- Closes the back of a small ABS loudspeaker box, airtight for good, and carries the box.
- Datum: the middle of the box's open rim; z points into the box.
- Box rim: 70 by 56 mm outside, 6 mm corners, 2 mm walls.
- Support: four posts at x ±11, y ±33.5 mm, through rubber grommets made for a 6 mm hole in a 2 mm panel.
- A radar board, 18 by 24 mm, sits beside the box at x = 47 mm with its back at z = 16 mm. Two 2.2 mm screws, 19 mm apart in y.
- The loudspeaker's two wires leave at x −26, y −18 mm through a rubber seal for the same 6 mm hole.
- The box with loudspeaker weighs under 0.2 kg and must not buzz.
- 3,000 a year.

Box and lid are both ABS, so an ultrasonic weld seals them without glue or gasket. The lid is moulded with a 90° ridge, 0.4 mm high, under the middle of the box's rim. It melts first and flows into the gap round a 2 mm high lip, which stands 0.2 mm inside the box's walls and locates the lid.

The grommets want a 2 mm panel, so the whole plate is 2 mm thick. It runs past the box above and below as two ears with the four 6 mm holes. The wire seal uses the same hole size.

A shelf at one side carries two bosses that hold the radar at 16 mm. They are cored from both ends, which keeps their walls even and avoids sink marks.

The part in build123d (millimetres):

```python
"""Speaker lid, drawn as welded: the ridge has melted into the gap round the lip. For the mould, set welded = False, which draws the ridge."""

from math import radians, tan
from build123d import *

DRAFT = 1  # degrees on the lip
PIN_DRAFT = 0.5  # degrees on the radar's bosses and in their cored holes
RIB = 1.4  # the lip's thickness
SMALL_BOSS, SMALL_PILOT, SMALL_CLEAR = 5, 1.75, 2.5  # boss, pilot and clearance hole of a 2.2 screw
BOX_W = 70
BOX_H = 56
BOX_WALL = 2
BOX_CORNER = 6
WELD_RIDGE, WELD_FLASH = 0.4, 0.8  # heights of the lid's energy director, and of its melt in the gap round the lip
BOX_EARS = tuple((x, y) for x in (-11, 11) for y in (-33.5, 33.5))
BOX_LEAD = (-26, -18)
GROMMET_HOLE = 6
RADAR_X, RADAR_Z, RADAR_SIZE, RADAR_PITCH = 47, 16, (18, 24), 19
RADAR_SCREWS = [(RADAR_X, s * RADAR_PITCH / 2) for s in (-1, 1)]
LOW = (Align.CENTER, Align.CENTER, Align.MIN)


def slope(angle):
    return tan(radians(angle))


def rod(d, start, end, places=((0, 0),), mode=Mode.ADD, draft=0):
    """Round bosses or holes along z in the part being built: d across at start, widening by the draft toward end."""
    wide = d + 2 * abs(end - start) * slope(draft)
    with Locations(*[(x, y, min(start, end)) for x, y in places]):
        if draft:
            Cone(*[v / 2 for v in ((d, wide) if end > start else (wide, d))], abs(end - start), align=LOW, mode=mode)
        else:
            Cylinder(d / 2, abs(end - start), align=LOW, mode=mode)


def hole(d, start, end, places=((0, 0),), draft=0):
    rod(d, start, end, places, Mode.SUBTRACT, draft)


def block(w, h, r, start, end, at=(0, 0), draft=DRAFT, turn=0):
    """A solid along z with round corners: w by h at start, widening by the draft toward end."""
    grow = abs(end - start) * slope(draft)
    with BuildPart() as solid:
        with BuildSketch(Plane.XY.offset(start if grow <= 0 else end)):
            with Locations(at):
                more = max(grow, 0)
                if r:
                    RectangleRounded(w + 2 * more, h + 2 * more, r + more, rotation=turn)
                else:
                    Rectangle(w + 2 * more, h + 2 * more, rotation=turn)
        extrude(amount=end - start if grow <= 0 else start - end, taper=abs(draft))
    return solid.part


welded = True

(ear_x, ear_y), lip = BOX_EARS[-1], BOX_WALL + 0.2
with BuildPart() as lid:
    with BuildSketch():
        RectangleRounded(BOX_W, BOX_H, BOX_CORNER)
        RectangleRounded(2 * (ear_x + GROMMET_HOLE), 2 * (ear_y + GROMMET_HOLE), GROMMET_HOLE)
        with Locations((RADAR_X - RADAR_SIZE[0] / 2, 0)):
            RectangleRounded(2 * RADAR_SIZE[0], RADAR_SIZE[1] + 4, 4)
    extrude(amount=-BOX_WALL)
    add(block(BOX_W - 2 * lip, BOX_H - 2 * lip, BOX_CORNER - lip, 0, 2, draft=-DRAFT))
    if welded:
        add(block(BOX_W - 2 * BOX_WALL, BOX_H - 2 * BOX_WALL, BOX_CORNER - BOX_WALL, 0, WELD_FLASH, draft=-DRAFT))
    else:  # as moulded: a ridge of 90 degrees under the middle of the box's rim starts the ultrasonic weld
        with BuildSketch(mode=Mode.PRIVATE) as seam:
            RectangleRounded(BOX_W - BOX_WALL, BOX_H - BOX_WALL, BOX_CORNER - BOX_WALL / 2)
        with BuildSketch(Plane.XZ.shift_origin(((BOX_W - BOX_WALL) / 2, 0, 0))):
            Polygon((-WELD_RIDGE, 0), (WELD_RIDGE, 0), (0, WELD_RIDGE), align=None)
        sweep(path=seam.wire())
    add(block(BOX_W - 2 * (lip + RIB), BOX_H - 2 * (lip + RIB), BOX_CORNER - lip - RIB, 0, 2), mode=Mode.SUBTRACT)
    rod(SMALL_BOSS, RADAR_Z, -1, RADAR_SCREWS, draft=PIN_DRAFT)
    hole(SMALL_PILOT, RADAR_Z - 7, RADAR_Z, RADAR_SCREWS, PIN_DRAFT)
    hole(SMALL_CLEAR, RADAR_Z - 7, -BOX_WALL, RADAR_SCREWS, PIN_DRAFT)
    hole(GROMMET_HOLE, -BOX_WALL, 0, [*BOX_EARS, BOX_LEAD])

result = lid.part
```
